Water and debris leave the valve of a pool cleaner through this pipe, at up to 6,000 l/h and 0.3 bar of suction. Heights are from the stop in the valve's soft socket, which has a 24.4 mm bore and a sealing bead 2 mm wide at 8.5 mm, standing 0.9 mm inward. At 30.7 mm the teeth of a clamping ring close to 24 mm diameter; they are 2 mm wide at 25 mm diameter.

An outer pipe surrounds it up to 310 mm and narrows to a 30 mm bore there. Three lugs inside that pipe, from 276 mm up, leave 25.8 mm between them at 288 mm, narrowing to 25.3 mm at 310 mm. Suction must pass from the top of the outer pipe down between the two, through a gap of at least 2.5 mm. Make 30,000 a year.

A plain round pipe of constant bore is a stock item, so I don't mould it. Standard PVC tube of 25 × 1.5 mm fits the lugs with 0.26 mm a side at its upper end and stretches the socket by 0.3 mm on the radius. Its 22 mm bore has 380 mm², so full flow runs at 4.4 m/s.

It is sawn to 300 mm. That ends it 10 mm below the top of the outer pipe, where the ring gap is open to the suction.

Two grooves are turned in the outside, each 0.6 mm deep. The one at 8.5 mm is 3 mm wide for the valve's bead, which it squeezes by 0.3 mm. The one at 30.7 mm is 2 mm wide for the teeth. They leave 0.9 mm of wall, or 65 mm². Suction on the pipe's 491 mm² pulls with 15 N, which is 0.2 MPa there. A 0.6 mm chamfer leads the lower end into the socket.

The model, in CadQuery:

```python
"""Inner pipe, with its origin at the stop in the valve's socket.

Stations count along the cleaner's tube, where the stop lies at INNER_AT and the valve's lower end at DIAPHRAGM_AT.
RETAINER_AT is the height above that end of the ring that backs the valve's bead.
"""

import cadquery as cq

DIAPHRAGM_AT = 43
RETAINER_AT = 146
RETAINER_L = 5
BEAD_AT = DIAPHRAGM_AT + RETAINER_AT + RETAINER_L / 2
BEAD_GROOVE_W = 3
INNER_D, INNER_WALL, INNER_AT, INNER_L, INNER_CHAMFER = 25, 1.5, 183, 300, 0.6  # metric PVC tube 25 x 1.5
GRIP_AT = 213.7
GRIP_W = 2
GRIP_DEPTH = 0.6


pipe = (
    cq.Workplane("XY")
    .circle(INNER_D / 2)
    .circle(INNER_D / 2 - INNER_WALL)
    .extrude(INNER_L)
    .faces("<Z")
    .edges(cq.selectors.RadiusNthSelector(-1))
    .chamfer(INNER_CHAMFER)
)
for station, width in ((BEAD_AT, BEAD_GROOVE_W), (GRIP_AT, GRIP_W)):
    groove = (
        cq.Workplane("XY", origin=(0, 0, station - INNER_AT - width / 2))
        .circle(INNER_D / 2 + GRIP_DEPTH)
        .circle(INNER_D / 2 - GRIP_DEPTH)
        .extrude(width)
    )
    pipe = pipe.cut(groove)

result = pipe
```
